Two of these a year carry the rubber tyres of a small robot, each directly on a gear motor's shaft.

Measure from the front face of the motor's mounting ears. The shaft is 5 mm in diameter and ends 10 mm out, with two flats 3 mm across over its last 6 mm. A 9 mm boss round it stands 1.5 mm proud and doesn't turn.

The tyre is bought: 38 mm outside, 11 mm wide, for a 19 mm bed 8.6 mm wide between flanges of 22.5 mm. Its middle must run 7.7 mm out from the face. It has to peel off by hand, because it overlaps the heads of the motor's screws, yet it mustn't creep round under drive.

Each wheel carries 1.8 N and passes on 34 mN·m at 15 rpm. Dry indoor floors.

A flatted bore, a grooved bed and thin walls in a part this small suit resin printing, and two pieces justify no mould.

The inner side lies 2.2 mm from the motor's face and clears the boss by 0.7 mm. That leaves 7.8 mm of shaft in the hub. The bore is 5.2 mm and 3.2 mm across the flats, a 0.1 mm glue gap all round, and the flats engage over 5.6 mm. A 2.6 mm hole on through the hub lets air and spare glue out. The boss is 8.4 mm across, so its wall is 1.6 mm.

On the 19 mm bed six round ribs stand 0.8 mm proud and sink into the rubber. They key the tyre, which still stretches off over the flanges. A 1.4 mm web with twelve slots joins bed and boss. The hub stands 2 mm proud of the tyre and has six small ribs. The rib's sketch is private, which leaves the hub whole: a plain one is still pending when the slots are cut, and that cut then takes out a notch 1.4 mm wide from the axis to a 4.7 mm radius, down to the web and through half of one rib.

The model, in build123d:

```python
"""Rim. z = 0 is its inner side, 2.2 mm out from the front of the motor's ears; +z points away from the motor."""

from math import radians, sin
from build123d import *

LOW = (Align.CENTER, Align.CENTER, Align.MIN)
SHAFT_D = 5
SHAFT_L = 10
SHAFT_FLATS = 3
SHAFT_FLATS_L = 6
TYRE_W = 11
RIM_D, RIM_LIP_D, DISH_D, DISH_DEPTH = 22.5, 17.5, 15.8, 1.8
RIM_BED_D, RIM_FLANGE_T, RIM_WALL, RIM_WEB, RIM_BOSS_D = 19, 1.2, 1.5, 1.4, 8.4
DOME_D, DOME_H, HUB_D, HUB_PROUD, HUB_HOLE = 11.4, 1.6, 4.6, 2, 2.6
BED_RIBS, BED_RIB_D = 6, 1.6  # on the rim's bed: they key the tyre
VENTS, VENT_CIRCLE, VENT_W, VENT_ANGLE = 12, 13.8, 1, 14
HUB_RIBS, HUB_RIB_W = 6, 0.9
WHEEL_GAP, SHAFT_PLAY, LEAD_IN = 2.2, 0.2, 0.4  # from the ears' face; glue gap on the shaft


def turned(outline):
    """A half section of (radius, z) points, to revolve about z."""
    with BuildSketch(Plane.XZ) as section:
        with BuildLine():
            Polyline(*outline, close=True)
        make_face()
    return section.sketch


def bed_ribs():
    with BuildSketch(Plane.XY.offset(RIM_FLANGE_T)) as ribs:
        with PolarLocations(RIM_BED_D / 2, BED_RIBS):
            Circle(BED_RIB_D / 2)
    return ribs.sketch


dish, tip = TYRE_W - DISH_DEPTH, TYRE_W + HUB_PROUD
shaft_end = SHAFT_L - WHEEL_GAP
with BuildPart() as rim:
    revolve(turned([
        (0, 0), (RIM_BOSS_D / 2, 0), (RIM_BOSS_D / 2, dish - RIM_WEB), (RIM_BED_D / 2 - RIM_WALL, dish - RIM_WEB), (RIM_BED_D / 2 - RIM_WALL, 0),
        (RIM_D / 2 - LEAD_IN, 0), (RIM_D / 2, LEAD_IN), (RIM_D / 2, RIM_FLANGE_T), (RIM_BED_D / 2, RIM_FLANGE_T),
        (RIM_BED_D / 2, TYRE_W - RIM_FLANGE_T), (RIM_D / 2, TYRE_W - RIM_FLANGE_T), (RIM_D / 2, TYRE_W),
        (RIM_LIP_D / 2, TYRE_W), (DISH_D / 2, dish), (DOME_D / 2, dish), (DOME_D / 2 - LEAD_IN, dish + DOME_H),
        (HUB_D / 2, tip - 1), (HUB_D / 2, tip - LEAD_IN), (HUB_D / 2 - LEAD_IN, tip), (0, tip)]), Axis.Z)
    extrude(bed_ribs(), amount=TYRE_W - 2 * RIM_FLANGE_T)
    with BuildSketch(Plane.XZ, mode=Mode.PRIVATE) as rib:  # private, or the vents' cut would notch the hub
        with BuildLine():
            Polyline((0, dish), (DOME_D / 2 - 1, dish), (DOME_D / 2 - 1, dish + DOME_H + 0.6), (HUB_D / 2 - LEAD_IN, tip - 0.5), (0, tip - 0.5), close=True)
        make_face()
    one_rib = extrude(rib.sketch, amount=HUB_RIB_W / 2, both=True, mode=Mode.PRIVATE)
    with PolarLocations(0, HUB_RIBS):
        add(one_rib)
    with BuildSketch(Plane.XY.offset(dish)):
        with PolarLocations(VENT_CIRCLE / 2, VENTS):
            SlotCenterToCenter(VENT_CIRCLE * sin(radians(VENT_ANGLE / 2)), VENT_W, rotation=90)
    extrude(amount=-RIM_WEB, mode=Mode.SUBTRACT)
    with BuildSketch():  # takes the 28BYJ-48's 5 mm shaft with two flats
        Circle((SHAFT_D + SHAFT_PLAY) / 2)
        Rectangle(RIM_BOSS_D, SHAFT_FLATS + SHAFT_PLAY, mode=Mode.INTERSECT)
    extrude(amount=shaft_end, mode=Mode.SUBTRACT)
    Cylinder((SHAFT_D + SHAFT_PLAY) / 2, shaft_end - SHAFT_FLATS_L + LEAD_IN, align=LOW, mode=Mode.SUBTRACT)
    Cone((SHAFT_D + SHAFT_PLAY) / 2 + LEAD_IN, (SHAFT_D + SHAFT_PLAY) / 2, LEAD_IN, align=LOW, mode=Mode.SUBTRACT)
    Hole(HUB_HOLE / 2)

result = rim.part
```
